A 14 kg battery pack is lowered by hand into a sheet-metal cage on a drone, and its plug accepts 4 mm of misalignment. One guide in the middle of each end wall has to centre the pack lengthwise before the plug engages, in the last 25 mm, and keep it within 0.5 mm in flight. Heights are from the cage floor. The end wall is flat and 283 mm high. With the pack home, the gap from wall to pack is 6.5 mm at height 1.5 and narrows evenly to 3.1 mm at 294, because the plastic case tapers; a flange on the case juts out from 290 up. Rain gets in. 800 guides a year.

The guide has to fill a wedge-shaped gap, so I make it a wedge. Routed as a side profile from 6 mm ASA sheet, the taper costs nothing and no mould is needed. It must not be cut by laser: ASA melts at the edge and gives off hydrogen cyanide. ASA stands weather and is kind to the plastic case. The strip is bonded to the wall.

It runs from 17.5 to 281.5 mm up, which keeps it below the case's flange. It is 6.0 mm thick at the foot and 3.2 mm near the top, always 0.3 mm short of the seated pack. With the pack still 25 mm high, the taper opens that by another 0.3 mm. The plug therefore meets its socket within about 0.6 mm, far inside its 4 mm.

The top 20 mm ramp down to 0.5 mm, so the case's bottom edge slides in and doesn't catch.

The part in build123d (millimetres):

```python
"""End rail. The top of the cage floor, from which the brief measures heights, is at y = -247.5 here."""

from build123d import *

UP = (0, 0, 1)
SHEET = 1.5
CAGE_L = 284
CAGE_FLOOR = -249
PACK_L = 276
PACK_H = 290
PACK_WALL = 2.5
MAT_T = 1.5
PACK_TAPER = 4  # draft for the mould
PACK_Z = CAGE_FLOOR + SHEET + MAT_T + PACK_WALL
PACK_TOP = PACK_Z + PACK_H
PACK_RIM = 0.6
RAIL_W = 6
RAIL_ZS = (-230, 34)
RAIL_RAMP = 20
RAIL_PLAY = 0.3


def outline(corners, plane=Plane.XY):
    """A sketch through corners (u, v) or (u, v, radius)."""
    with BuildSketch(plane) as sketch:
        Polygon(*[corner[:2] for corner in corners], align=None)
        for u, v, *radius in corners:
            if radius:
                fillet(sketch.vertices().sort_by_distance((u, v, 0))[0], radius[0])
    return sketch.sketch


room = CAGE_L / 2 - SHEET - PACK_L / 2

# Follows the case's draft, and centres the pack before its plug enters; y is up, the cage's wall at x = 0
foot, top = RAIL_ZS
thick = lambda z: room - RAIL_PLAY + PACK_RIM + (PACK_TAPER - PACK_RIM) * (PACK_TOP - z) / (PACK_H + PACK_WALL)
side = [(0, foot), (thick(foot), foot), (thick(top - RAIL_RAMP), top - RAIL_RAMP), (0.5, top), (0, top)]
with BuildPart() as rail:
    extrude(outline(side), amount=RAIL_W, dir=UP)

result = rail.part
```
